A ceiling-hung picking robot takes its motor cables at sockets under the rim of its head plate. This part holds one motor's two sockets.

- Datum: the plate's underside, midway between two M5 threads that are 62 mm apart and 15 mm deep.
- The plate's rim lies 7 mm outside the line of those threads. The panel should not stick out past it.
- Power socket: M20 × 1.5 thread, 10 mm long, with a 22 mm hexagon.
- Feedback socket: M16 × 1.5 thread, 10 mm long, with an 18 mm hexagon.
- Both point level and outward. Their hexagons must clear the plate and each other.
- The panel is fitted and removed from below.
- A fitter may pull a cable with 200 N.
- Dry indoor air.
- 400 a year.

Both sockets need their full 10 mm of thread, which thin bent sheet can't give. I mill a block of 6061 from 15 mm flat bar, 74 × 32 × 10 mm, and tap both threads straight through.

The socket axes lie 18 mm under the plate. The larger hexagon reaches 12.7 mm at its corners, so 5.3 mm stays free above it. With the axes 28 mm apart, the two hexagons clear each other by at least 4.9 mm. The height of 32 mm leaves 4 mm of metal under the M20 thread.

Two 5.5 mm holes run down through the whole height, with 2.25 mm of wall on each side, so M5 × 45 screws go in from below and find 13 mm of thread. A cable loads the screws most when it is pulled straight down. The power cable leaves its plug about 70 mm in front of the panel, 80 mm from the panel's back edge, so 200 N makes 16 Nm. Over the 5 mm from that edge to the screw line that is 3.2 kN. The power socket sits nearer one screw, which takes 45/62 of it, 2.3 kN. An M5 of class 8.8 bears 8 kN before it stretches for good, so it holds. A level pull, 18 mm under the plate, makes only 3.6 Nm. The outer face ends 2 mm inside the rim.

CAD program (CadQuery, mm):

```python
"""Inlet panel. Its top, at y = 0, lies against the head plate; the inlets point along z."""

import cadquery as cq

LEAD = 0.4        # chamfer or countersink at the mouth
PANEL_LENGTH = 74
PANEL_HEIGHT = 32
PANEL = 10
PANEL_SCREW_X = 31
INLET_SIDE = 14
INLET_DROP = 18
POWER_INLET, FEEDBACK_INLET = (-INLET_SIDE, -INLET_DROP), (INLET_SIDE, -INLET_DROP)

panel = (
    cq.Workplane("XY")
    .box(PANEL_LENGTH, PANEL_HEIGHT, PANEL)
    .translate((0, -PANEL_HEIGHT / 2, 0))
)

# power inlet, M20 x 1.5, and feedback inlet, M16 x 1.5
panel = (
    panel.faces(">Z").workplane(origin=(0, 0, 0))
    .pushPoints([POWER_INLET]).hole(20)
    .faces(">Z").workplane(origin=(0, 0, 0))
    .pushPoints([FEEDBACK_INLET]).hole(16)
    .faces(">Z").edges("%CIRCLE").chamfer(LEAD)
)

# plate screws
panel = (
    panel.faces("<Y").workplane(origin=(0, 0, 0))
    .pushPoints([(-PANEL_SCREW_X, 0), (PANEL_SCREW_X, 0)])
    .hole(5.5)
)

result = panel
```
